A boat's plastic fuel tank, 406 mm long fore and aft, 245 mm wide and about 8 kg when full, slides into its bay from the front on this carrier. The tank grows by about 12 mm in length as it takes up petrol. Take the middle of the tank's inboard lower edge as datum: two hollow posts stand 150 mm forward and aft of it, 6 mm inboard, and pass M4 screws from below; two rubber pads support the carrier 180 mm outboard. Straps 25 mm wide go round tank and carrier 100 mm forward and aft. The opening leaves room from 16 mm inboard to 258 mm outboard of the datum. Petrol vapour and spray are present. We need 30 a year.

The tank must be held endways yet free to grow. A flat sheet with both ends folded up does this: the cheeks stand 418 mm apart inside, 6 mm clear at each end of a new tank, and 22 mm high.

The sheet is 2 mm 5052, laser-cut with its holes and slots and folded twice, then anodised. It carries only 80 N, spread over posts and pads.

It is 267 mm wide, from 14 mm inboard of the tank to 8 mm outboard, and passes the opening. The inboard strip holds two 5.4 mm holes for pressed-in M4 nuts, so the screws are driven from under the boat and nobody reaches behind the tank. Four slots of 30 × 3 mm lie right at the tank's faces. The straps run straight down through them and hold tank and carrier as one load.

The part in CadQuery (millimetres):

```python
"""Drawer: the tank's carrier. x is forward, y outboard, z up; the middle of the tank's inboard lower edge lies at (0, 290, 24)."""

import cadquery as cq

SIDES = (1, -1)  # forward, aft
CLINCH_HOLE = {4: 5.4, 5: 6.4}
SHEET, BEND_R = 2, 3
TANK_Y = (290, 535)
TANK_LENGTH = 406
TANK_ROOM = 6
DRAWER_Z, DRAWER_Y, DRAWER_SIDE, DRAWER_WIDTH = 22, (276, 543), 22, TANK_LENGTH + 2 * (TANK_ROOM + SHEET)
STRAP_X = 100
STRAP_T = 1.5
STRAP_SLOT = (27, 3)


def channel(width, height, radius):
    """A rectangle on y = 0 whose lower corners are rounded."""
    return (
        cq.Sketch()
        .push([(0, height / 2)])
        .rect(width, height)
        .reset()
        .vertices("<Y")
        .fillet(radius)
    )


DRAWER_NUTS = [(s * 150, 284) for s in SIDES]
DRAWER_SLOTS = [(s * STRAP_X, y) for s in SIDES for y in (TANK_Y[0] - STRAP_T / 2, TANK_Y[1] + STRAP_T / 2)]
width = DRAWER_WIDTH
y = DRAWER_Y
z = DRAWER_Z
side = DRAWER_SIDE

outer = (
    cq.Workplane("XZ", origin=(0, y[1], z))
    .placeSketch(channel(width, side, BEND_R + SHEET))
    .extrude(y[1] - y[0])
)
inner = (
    cq.Workplane("XZ", origin=(0, y[1], z + SHEET))
    .placeSketch(channel(width - 2 * SHEET, side, BEND_R))
    .extrude(y[1] - y[0])
)
holes = (
    cq.Workplane("XY", origin=(0, 0, z))
    .pushPoints(DRAWER_NUTS)
    .circle(CLINCH_HOLE[4] / 2)
    .extrude(SHEET)
)
straps = (
    cq.Workplane("XY", origin=(0, 0, z))
    .pushPoints(DRAWER_SLOTS)
    .slot2D(sum(STRAP_SLOT), STRAP_SLOT[1])
    .extrude(SHEET)
)

result = outer.cut(inner).cut(holes).cut(straps)
```
